On a waterjet cutting machine, two welded side frames are tied together by cross members, and the distance between the machine's rails depends on the four joints. At each joint a post of steel box tube, with a face 140 mm wide, 15 mm corner radii and a 10 mm wall, must offer a true seat to a flange of 140 x 520 mm. Measured from the joint's centre, the flange has M10 bolts at ±45 mm across and ±235 mm up, and 10 mm dowels on the centreline at ±235 mm. Sideways braking of the carriage bends each joint with about 1 kN·m. The posts are welded before this seat is finished, and 240 seats are needed a year.

A tube's wall is neither flat nor square after welding, so the joint needs metal that can be milled away afterwards. I weld on a plate of S235, 10 mm thick once it is faced, laser-cut to 120 x 520 mm with 10 mm corners. At 120 mm it leaves 10 mm of the post's rounded corner on each side for the weld, and it stands proud, so the cutter faces the pad and not the tube.

The frame is stress-relieved first. Then the pad is faced, tapped and reamed in the same set-up as the rail's seat, which ties the two together. The M10 threads run on through the post's wall and are 20 mm long in all. The bolts' load is small: 1 kN·m over 470 mm is 2.1 kN for a pair. The two dowels hold the position when the frame is taken apart and rebuilt.

The model, in CadQuery:

```python
"""Post pad. Faced, tapped and reamed with the post, in the set-up in which the rail's seat is milled."""

import cadquery as cq

SIDES = (1, -1)  # either side of the joint's centre, across and up
FLANGE_H = 520
FLANGE_BOLTS = (90, 470)
CROSS_BOLT = 10
POST_PAD_W, POST_PAD_T, CROSS_DOWEL = 120, 10, 10  # pads and flanges are milled after welding, and set the rails' gauge

FLANGE_HOLES = [(a * FLANGE_BOLTS[0] / 2, b * FLANGE_BOLTS[1] / 2) for a in SIDES for b in SIDES]
FLANGE_DOWELS = [(0, b * FLANGE_BOLTS[1] / 2) for b in SIDES]

result = (
    cq.Workplane("YZ")
    .rect(POST_PAD_W, FLANGE_H)
    .extrude(POST_PAD_T)
    .edges("|X")
    .fillet(10)
    .faces("<X")
    .workplane(origin=(0, 0, 0))
    .pushPoints(FLANGE_HOLES)
    .hole(CROSS_BOLT)
    .pushPoints(FLANGE_DOWELS)
    .hole(CROSS_DOWEL)
)
```
